This part closes the motor's room in a robot joint and holds the shaft's rear bearing, a 6704-ZZ (20 x 27 x 4), against thrust both ways. Heights are from the housing face it rests on, radii from the axis.

- Housing: bore 60 below the face; the winding ends at -2. Three M2.5 threads at radius 33.5, at 90°, 210° and 330°, take standoffs through the plate.
- Bearing: from -0.2 to 3.8.
- Brake post: 3 mm hardened pin at radius 21.3, 140°, standing up to 10.5. It takes sideways blows, estimated at 365 N, at height 5.6. An 8 mm collar slides on it, down to 2.8.
- The brake's star turns above 5.1, out to radius 18.5. Under it a washer of 24.2 turns with the shaft, from 3.8 to 4.6.
- Three housing bosses, 8 wide with round ends centred at radius 38.2, stand at 60°, 180° and 300°.
- Six motor leads come up at radius 27, 255°.
- The bus, seven thin wires, passes the plate's edge near 10° on its way to the side port, and must stay off the star.

We build 6,000 a year, and the room is dry.

A round plate with a central seat is a turning job, so it is turned from 6061-T6, then notched and drilled.

A spigot of 59.96 enters the 60 mm bore by 1.5 and centres the bearing on the motor. The bearing sits between a 0.8 mm lip at the top and a retaining ring in a groove below, so thrust is held both ways without glue. The lip's bore of 25.2 covers the outer ring by 0.9 and stays clear of the inner one, and of the brake's washer by 0.5. It ends at 4.6, half a millimetre under the star.

The rim is 2.5 thick, which leaves 0.3 under the brake's collar. Inside the spigot the plate is 4 thick, and the post is pressed through all of it, as its blows try to lever it out. That seat is to be tested.

Three notches clear the bosses. A fourth, 7 wide and cut in to radius 25, lets the leads up.

The model, in build123d:

```python
"""Large bearing plate. Holds the rear bearing both ways, between a lip and a ring in its groove. Its rim keeps the bus off the brake star. The housing face that it rests on is at z = 70."""

import math
from dataclasses import dataclass
from build123d import *

UPPER_ARM_OFFSET = 119.8
CLEARANCE = {2.5: 2.9, 3: 3.4, 4: 4.5, 6: 6.6}
BEARING_6802 = (15, 17.9, 24, 5)
BEARING_6704 = (20, 22.3, 27, 4)
TIGHT = {3: 2.99, 4: 3.98, 5: 4.98, 6: 5.98}  # reamers for pressed m6 pins
SLIP = 0.04
REAM_LEAD_IN = 0.3


@dataclass(frozen=True)
class Module:
    """A joint's sizes. z runs from the middle of the output seam to the cap, and x to the side port."""

    name: str
    r: float  # at the seams
    port_z: float
    port_x: float
    seam: float  # length of the sleeve under the band
    blend: float  # between barrel and port
    rim_slope: float
    top: float
    cap_crown: float  # how far the middle of the cap swells above that
    cap_tall: float  # degrees of taper at the cap's rim, away from the port
    cap_short: float  # and on the port's side
    bead_round: float  # radius on the bead at its rim
    cap_screw: float  # length of the one on the tall side
    seam_screw: tuple  # thread, length, count
    face: float  # back of the output flange's rim
    seat_z: float  # of the rigid spline in the housing
    roller: tuple  # crossed roller bearing round the gear's cup: pitch circle, outside, roller, floor of the inner ring
    gear: tuple  # strain wave set: size, pitch diameter, length of the cup, width of the rigid spline
    gear_screw: tuple  # circle, thread, length, count
    out_screw: tuple  # circle, thread, length, count, and the flange's floor under them; the dowels are as thick and as long
    motor: tuple  # outside, stator bore, rotor bore, stack
    nest: float  # how far the winding reaches over the front bearing
    spring_t: float  # strip of the brake's spring
    post_seat: float  # how deep the brake's post sits in the bearing plate
    board_r: float
    plugs: tuple  # series of the bus's, pins of the motor's, and how far out the shaft's, the port's and the motor's stand

    def __post_init__(self):
        rim_r, stack = self.r + BARREL_FLARE, self.motor[3]
        cup = self.seat_z - self.gear[2]
        pot = cup - self.roller[3]
        seal = self.seat_z + WAVE_ROOM + SEAL_LEAD_IN
        front = seal + SEAL_W + SEAL_SHOULDER + PRELOAD_W
        stator = front + BEARING_6802[3] + RUNNING_GAP + END_TURN - self.nest
        rear = stator + stack + END_TURN + RUNNING_GAP
        fixed = rear + PLATE_LAND + CIRCLIP_T
        brake = fixed + BEARING_6704[3]
        self.__dict__.update(
            rim_r=rim_r, rim_z=self.port_z + self.r + 0.5, sleeve_r=self.r - GROOVE, spigot_r=self.r - GROOVE - SLEEVE_WALL, mouth_r=self.r - SKIRT,
            recess_z=self.face + RUNNING_GAP, pot_z=pot, cup_z=cup, spline_z=self.seat_z - self.gear[3], seal_z=seal, front_z=front, stator_z=stator, rear_z=rear, fixed_z=fixed, brake_z=brake,
            plate_z=rear + PLATE_SPIGOT, plate_top=rear + PLATE_T, board_z=rear + PLATE_T + STANDOFF, stator_r=self.motor[0] / 2, tongue=self.post_seat - PLATE_T,
            post_r=self.motor[0] / 2 + POST_OUT, boss_r=rim_r - CAP_SCREW_IN, lead_r=self.motor[0] / 2 - 3, cable_r=self.board_r - 4, flex_boss=self.out_screw[0] / 2 + self.out_screw[1],
            gear_head_z=self.seat_z + GEAR_THREAD - self.gear_screw[2], out_head_z=pot - self.out_screw[4], cup_room=self.gear[1] / 2 + 1, grip_z=self.top - CAP_WALL - BUS_ROOM,
        )


BARREL_FLARE = 1.5
SKIRT = 2.2
GEAR_THREAD = 5
GROOVE = 1.6
SLEEVE_WALL = 2.6
RUNNING_GAP = 0.5
WAVE_ROOM = 1
END_TURN = 3.5
SEAL_W = 3
PRELOAD_W = 1
SEAL_LEAD_IN = 0.7
SEAL_SHOULDER = 0.8
PLATE_T, PLATE_SPIGOT, PLATE_LAND, PLATE_GROOVE = 4, 1.5, 0.7, 28.2
POST_OUT = 3.5
POST_R = 3
STANDOFF = 13
BUS_ROOM = 8
CIRCLIP_T = 0.6
PIN_R = 21.3
PIN_POST_D = 3
TONGUE_W = 7
TONGUE_IN = 1
CAP_WALL = 2
CAP_SCREW_IN = 5.8
CAP_ANGLES = (60, 300, 180)
POST_ANGLES = (90, 210, 330)
PIN_ANGLE = 140
LEAD_ANGLE = 255
LARGE = Module(
    "Large", r=42.5, port_z=60, port_x=UPPER_ARM_OFFSET - 60, seam=8.5, blend=11, rim_slope=22, top=108.5, cap_crown=0.5, cap_tall=5, cap_short=20, bead_round=1, cap_screw=30,
    seam_screw=(3, 8, 12), face=6, seat_z=31, roller=(61, 79, 3, 4), gear=(20, 50.8, 29, 7.5), gear_screw=(72, 3, 25, 12), out_screw=(27, 4, 16, 8, 5.5), motor=(60, 36, 26, 21),
    nest=3, spring_t=0.38, post_seat=PLATE_T, board_r=38, plugs=("XH", 6, 20, 20, 20),
)
DOWN = (Align.CENTER, Align.CENTER, Align.MAX)
CUT = Mode.SUBTRACT


def polar(r, degrees, z=0):
    return Vector(r * math.cos(math.radians(degrees)), r * math.sin(math.radians(degrees)), z)


def outline(points, plane=Plane.XY):
    """A closed sketch through points (u, v); a third number rounds that corner, or chamfers it if negative."""
    with BuildSketch(plane) as sketch:
        with BuildLine():
            Polyline([p[:2] for p in points], close=True)
        make_face()
        for u, v, size in (p for p in points if len(p) == 3):
            (fillet if size > 0 else chamfer)(sketch.vertices().sort_by_distance((u, v, 0))[0], abs(size))
    return sketch.sketch


def half_section(points):
    return outline(points, Plane.XZ)


def ring_section(bore, outside, z0, z1, edge=0):
    edges = (-edge,) if edge else ()
    return half_section([(bore / 2, z0), (outside / 2, z0, *edges), (outside / 2, z1, *edges), (bore / 2, z1)])


def drill(places, d, depth):
    with Locations(*places):
        Cylinder(d / 2, depth, align=DOWN, mode=CUT)


def lead_in(places, d):
    with Locations(*places):
        Cone(d / 2 - REAM_LEAD_IN, d / 2 + REAM_LEAD_IN, 2 * REAM_LEAD_IN, align=DOWN, mode=CUT)


def posts(s, z):
    return [Pos(polar(s.post_r, a, z)) for a in POST_ANGLES]


def lugs(r, width, angles, z=0, length=12):
    """Tongues that run outward from a round end at r."""
    with BuildSketch(Plane.XY.offset(z)) as sketch:
        for a in angles:
            with Locations(polar(r + length / 2, a)):
                SlotCenterToCenter(length, width, rotation=a)
    return sketch.sketch


PLATE_HUB_R, PLATE_LIP, PLATE_BORE, LEAD_NOTCH = 15, 0.8, 25.2, 7


def pin_place(s, z=0):
    return Pos(polar(PIN_R, PIN_ANGLE, s.plate_top + z))


s = LARGE

seat, top, rim = BEARING_6704[2] / 2, s.brake_z + PLATE_LIP, s.post_r + POST_R
edge = () if s.tongue else (-0.3,)  # this size has no tongue; beside one the spigot is milled, and the housing's lead-in guides it
with BuildPart() as plate:
    revolve(half_section([
        (seat, s.rear_z, -0.2), (s.stator_r - SLIP / 2, s.rear_z, *edge), (s.stator_r - SLIP / 2, s.plate_z), (rim, s.plate_z), (rim, s.plate_top),
        (PLATE_HUB_R, s.plate_top), (PLATE_HUB_R, top, -0.3), (PLATE_BORE / 2, top), (PLATE_BORE / 2, s.brake_z), (seat, s.brake_z),
    ]), Axis.Z)
    if s.tongue:  # deepens the seat of the brake's post
        with BuildSketch(Plane.XY.offset(s.rear_z - s.tongue)):
            Rectangle(rim + 1, TONGUE_W, rotation=PIN_ANGLE, align=(Align.MIN, Align.CENTER))
            Circle(rim, mode=Mode.INTERSECT)
            Circle(s.stator_r - TONGUE_IN, mode=CUT)
        extrude(amount=s.tongue + PLATE_SPIGOT)
    revolve(ring_section(PLATE_BORE, PLATE_GROOVE, s.fixed_z - CIRCLIP_T, s.fixed_z + 0.1), Axis.Z, mode=CUT)
    extrude(lugs(s.boss_r, 9, CAP_ANGLES), top, mode=CUT)  # clear of the cap's bosses
    extrude(lugs(max(s.lead_r + 1.5, PLATE_HUB_R + 0.2 + LEAD_NOTCH / 2), LEAD_NOTCH, [LEAD_ANGLE]), top, mode=CUT)  # the motor's leads
    drill(posts(s, s.plate_top), CLEARANCE[2.5], PLATE_T)
    drill([pin_place(s)], TIGHT[PIN_POST_D], s.post_seat)  # the brake pin's post
    lead_in([pin_place(s)], TIGHT[PIN_POST_D])

result = plate.part
```
